- Top part of a vehicle's steering column. It supports the shaft just below the steering wheel.
- Datum: upper face of a steel foot flange, 88 mm in diameter with a 36 mm hole, on which the piece stands.
- A 20 mm shaft runs through its middle.
- A plastic bush sits in its upper end: 40 mm outside, 25 mm long, under a head of 45 mm that is 4 mm thick.
- The steering wheel's hub starts at 307 mm; allow 1 mm between it and the bush's head.
- The dashboard has a 50 mm opening round the column, about 96 mm up.
- A driver pulling himself up puts 300 N sideways on the wheel, at 404 mm. The shaft's lower bearing is 50 mm below the datum.
- Outdoors; only the part below the dashboard is covered.
- 100 a year.

Head and gap take 5 mm below the hub, so the column is 302 mm long. I use steel tube, 45 x 3 mm in S355. Its outside matches the bush's head and passes the dashboard with 2.5 mm all round.

The shaft levers on the bush: 300 N at the wheel become about 400 N there, some 290 mm above the flange. That is 116 N m at the foot. On a modulus of 3,900 mm³ it makes 30 MPa, so the tube is chosen for stiffness and fit more than for strength.

The tube's own bore is 39 mm and not accurate enough for a press fit. On the lathe both ends are faced, and the top is bored to 40 mm, 27 deep. That takes 0.5 mm off the wall, leaves 2.5, and gives the bush 2 mm beyond its end, so its head seats on the rim. The foot is welded to the flange, and both are powder coated, with the 40 mm seat plugged: a coat of 0.05 to 0.1 mm would narrow it by twice that and spoil the press fit.

CAD program (FreeCAD, mm):

```python
"""Upper column. z runs up its axis; the datum, the flange's upper face, lies at z = 388."""

import FreeCAD as App
import Part
from FreeCAD import Vector

STEER_CASE_S = 330
STEER_BASE = 12
STEER_COVER = 40
COLUMN_TOP = 690
COLUMN_TUBE = (45, 3)
BUSH_SEAT = (40, 27)
FLANGE_T = 6


def tube(d, wall, z0, z1):
    """Tube along z."""
    outside = Part.makeCylinder(d / 2, z1 - z0, Vector(0, 0, z0))
    bore = Part.makeCylinder(d / 2 - wall, z1 - z0, Vector(0, 0, z0))
    return outside.cut(bore)


column = tube(*COLUMN_TUBE, STEER_CASE_S + STEER_BASE + STEER_COVER + FLANGE_T, COLUMN_TOP)
seat_d, seat_depth = BUSH_SEAT
seat = Part.makeCylinder(seat_d / 2, seat_depth, Vector(0, 0, COLUMN_TOP - seat_depth))

result = column.cut(seat)
Part.show(result)
```
